Fingers close round this grip to work a pair of snips; the tool also hangs from it in the van.

Positions are from the handle pivot, x to the rear, y outward to the fingers, tool closed.
- It slides from behind onto a round-backed steel channel, open inward, and has to hold without fasteners. The channel is 10.8 mm wide with y from 7 to 18.5 at x = 72, and 9.6 mm wide with y from 9.2 to 15.6 at x = 130. It ends at x = 154.5.
- The opposite grip's nearest surface is at y = -2.6 at the front and about y = -6 from x = 140 to 157. At least 4 mm must remain between them.
- The fingers pull with up to 300 N round x = 120 and must not slip forward of x = 95.
- It hangs on a 5 mm peg; the tool weighs 350 g.
- Closed tool length limits the rear to x = 190.
- Damp, gloved use. Make 50,000 a year.

I mould it in polypropylene as one sleeve, with a tapered blind socket 0.1 mm a side tighter than the steel channel. The press fit holds it, and the fingers' pull bears on the channel's back. The socket ends at x = 169, and the grip at about 173. Behind the steel the socket runs on empty, so that the rear isn't moulded solid.

A finger horn rises from the outer side between x = 84 and 105, up to y = 34, to keep the hand from slipping forward. Above the sleeve its rear face lies at about x = 95 to 97; with the horn 12 mm further forward, a finger could slip up to 12 mm past the limit of x = 95. Behind the horn the fingers have about 78 mm to the grip's end. A grip that ended just behind the steel, at about x = 161, would leave them only 66 mm. The horn is thick at the root, so it is cored out from one side.

The hanging loop sits on the inner side near the rear, where the opposite grip leaves room. It is 2.5 mm thick and reaches y = -1.1, with about 5 mm still free when closed. Its 7.5 mm eye is partly filled by the sleeve, which leaves 5.6 mm clear for the peg.

Horn and loop both lie in the parting plane, so two mould halves and the long core are enough. Pins that steady the core leave a 1.2 mm vent near the end.

The part in CadQuery (millimetres):

```python
"""Lower grip."""

import math
import cadquery as cq

WIDTH = 13
TAIL_END = 154.5
SPRING_SEAT = (110, 17.8, 10, 4.9)
CHANNEL = [(-10, 25, WIDTH, 4), (56, 19, WIDTH, 4), (72, 18.5, 10.8, 5.3), SPRING_SEAT, (130, 15.6, 9.6, 4.7), (TAIL_END + 3, 14.4, 9, 4.3), (170, 13.9, 8.7, 4.1)]  # carried on past the steel's end for the socket
INNER_EDGE = [(169, 10.15, 1), (130, 9.2, 40), (110, 8.5, 40), (72, 7, 40), (56, 4.1, 40), (-7, -7.7, 6)]  # of the steel channel, carried on in line to the socket's end
D_SHAPE = [(0.007, 0.47), (0.025, 0.84), (0.1, 0.975), (0.3, 1), (0.58, 0.94), (0.82, 0.69), (0.95, 0.38)]
FIN_SHAPE = [(0.01, 0.4), (0.04, 0.75), (0.16, 0.95), (0.5, 1), (0.84, 0.95), (0.96, 0.75), (0.99, 0.4)]
SLEEVE = [(50, 3, 20, 8), (70, 4.5, 21, 8), (90, 6.5, 22.5, 8.5), (110, 7, 21.5, 8.5)]
LOWER_SLEEVE = [*SLEEVE, (130, 6.5, 19.5, 8), (145, 6, 18.5, 8), (155, 7, 19.5, 7), (167, 7, 19.5, 7), (171.5, 9, 18.5, 5), (173.5, 13, 15.5, 1)]
HORN = [(9, 84, 105, 6.5, 0), (18, 84, 105, 7.5, 4), (22, 87, 102, 7.5, 6.5), (24, 90.5, 96.5, 7, 5), (30, 90.5, 95.5, 6, 2.5), (33.5, 91, 94.5, 4, 1), (34, 92.5, 93.5, 1, 0)]
HORN_CORE = [(90, 20.5, 1), (97.5, 20.5, 1), (93.5, 26.5, 0.7)]  # cored out from the +Z side
OUTWARD = cq.Plane((0, 0, 0), (1, 0, 0), (0, 1, 0))
TILT = math.radians(18)
MOUTH = cq.Plane((62.8, 2.6, 0), (-math.sin(TILT), math.cos(TILT), 0), (math.cos(TILT), math.sin(TILT), 0))
RIM, RIM_HEIGHT, RIM_HALF = 3, 20, 9
LOOP, LOOP_EYE, LOOP_BORE, LOOP_THICK = [(132, 8, 0), (152, -3.5, 5.5), (157, 9, 0)], (149, 4.5), 7.5, 2.5
VENT, VENT_AT = 1.2, (165.5, 11)
SQUEEZE = 0.1
LOWER_SOCKET = 169


def outline(corners):
    """A polygon of (x, y, corner radius)."""
    points = [c[:2] for c in corners]
    sketch = cq.Sketch().polygon([*points, points[0]])
    for x, y, radius in corners:
        if radius:
            sketch = sketch.vertices(cq.selectors.NearestToPointSelector((x, y, 0))).fillet(radius).reset()
    return sketch


def channel(inset):
    """The round-backed form of the handle, so far inside its outer face."""
    sections = [
        cq.Sketch()
        .rect(50, width - 2 * inset)
        .vertices()
        .fillet(radius - inset)
        .moved(cq.Location(cq.Vector(back - inset - 25, 0, x)))
        for x, back, width, radius in CHANNEL
    ]
    return cq.Workplane("YZ").placeSketch(*sections).loft(ruled=True)


def ring(plane, shape, along, start, end, half, droop=0):
    whole = [(0, 0), *shape, (1, 0), *((u, -v) for u, v in reversed(shape)), (0, 0)]
    points = [cq.Vector(start + u * (end - start), v * half, along - droop * v * v) for u, v in whole]
    tangent = cq.Vector(0, points[1].y, 0)
    edge = cq.Edge.makeSpline(points, tangents=[tangent, tangent], parameters=range(len(points)), scale=False)
    return cq.Wire.assembleEdges([edge]).moved(cq.Location(plane))


def evened(rows, count):
    """Evenly spaced rows, with the corners between the given ones rounded off."""
    for _ in range(6):
        rows = [rows[0], *([p + t * (q - p) for p, q in zip(a, b)] for a, b in zip(rows, rows[1:]) for t in (0.25, 0.75)), rows[-1]]
    run = [0]
    for a, b in zip(rows, rows[1:]):
        run.append(run[-1] + math.dist(a, b))
    return [next(row for row, r in zip(rows, run) if r >= run[-1] * (k / count)) for k in range(count + 1)]


def lofted(rows, plane, shape, count):
    return cq.Workplane(obj=cq.Solid.makeLoft([ring(plane, shape, *row) for row in evened(rows, count)]))


def sleeve(rows, shape, fin):
    """A solid grip with its rim and its finger horn."""
    before_mouth = cq.Workplane(MOUTH).workplane(offset=RIM / 2).rect(100, 100).extrude(-50)
    rim = (
        cq.Workplane(MOUTH)
        .add(ring(MOUTH, D_SHAPE, 0, 0, RIM_HEIGHT, RIM_HALF))
        .toPending()
        .extrude(RIM)
        .edges("not %LINE")
        .fillet(0.6)
    )
    return (
        lofted(rows, cq.Plane.named("YZ"), shape, 32)
        .cut(before_mouth)
        .union(lofted(fin, OUTWARD, FIN_SHAPE, 16))
        .union(rim)
    )


def lower_sleeve():
    loop = outline(LOOP).push([LOOP_EYE]).circle(LOOP_BORE / 2, mode="s").reset()
    core = cq.Workplane(origin=(0, 0, -3)).placeSketch(outline(HORN_CORE)).extrude(12, taper=-1)
    vent = cq.Workplane().moveTo(*VENT_AT).circle(VENT / 2).extrude(50, both=True)
    return (
        cq.Workplane()
        .placeSketch(loop)
        .extrude(LOOP_THICK / 2, both=True)
        .union(sleeve(LOWER_SLEEVE, D_SHAPE, HORN))
        .cut(core)
        .cut(vent)  # left by the pins that steady the long core
    )


def socket(end):
    corners = [(end, 30, 0), (end, *INNER_EDGE[0][1:]), *INNER_EDGE[1:], (-7, 30, 0)]
    room = cq.Workplane(origin=(0, SQUEEZE, 0)).placeSketch(outline(corners)).extrude(WIDTH, both=True)
    return channel(SQUEEZE).intersect(room)


result = lower_sleeve().cut(socket(LOWER_SOCKET))
```
